Two round sections of a robot arm are joined by twelve countersunk screws driven in from the side. This part hides the screws and keeps dirt out of their heads.

Requirements:
- It sits on a cylinder of 116 mm diameter, in a space 11.5 mm wide, beside a shoulder of 120 mm diameter.
- At some joints its other edge faces a drum that turns, 0.3 mm away, so it may not creep sideways.
- The countersinks are 9.2 mm across, centred in the width, with the heads just below the surface.
- It must stay on without glue or fasteners, and a fitter must be able to move it aside by hand and put it back.
- The drums beside it swell to 126 mm; stay within that diameter.
- Oil mist and coolant splashes.
- 1,500 a year.

With no fastener allowed, the part has to grip by its own stretch, so it is a moulded ring of NBR, which also stands oil.

The bore is moulded at 113.4 mm. On its 116 mm seat it is stretched by 2.3 %, which holds it in place. Passing the 120 mm shoulder takes only 6 %, easy by hand.

It is 11.5 mm wide, the full space, and leaves more than 1 mm of seat on each side of the 9.2 mm countersinks. Stretching narrows it by about 0.1 mm, which helps it clear the turning drum.

The wall is 3.5 mm thick. Once fitted, the outside comes to about 123 mm, inside the 126 mm limit. It stands about 1.5 mm above the shoulder, enough for a thumb to roll it aside. The outer corners are rounded to 0.5 mm.

CAD program (CadQuery, mm):

```python
"""Large band. z = 0 is the joint face between the two sections; the 120 mm shoulder reaches from there to z = -5.5, and the band from -5.5 to -17."""

import cadquery as cq

r = 60  # drum
ring, band, seat = 5.5, 11.5, 58  # coupling: bright ring, and a rubber band as wide as a countersink needs
STRETCH = 0.022  # a band's bore is moulded so much under its seat

bore = round(seat * (1 - STRETCH), 1)

result = (
    cq.Workplane("XY")
    .workplane(offset=-ring)
    .circle(r + 0.2)
    .circle(bore)
    .extrude(-band)
    .edges(cq.selectors.RadiusNthSelector(-1))
    .fillet(0.5)
)
```
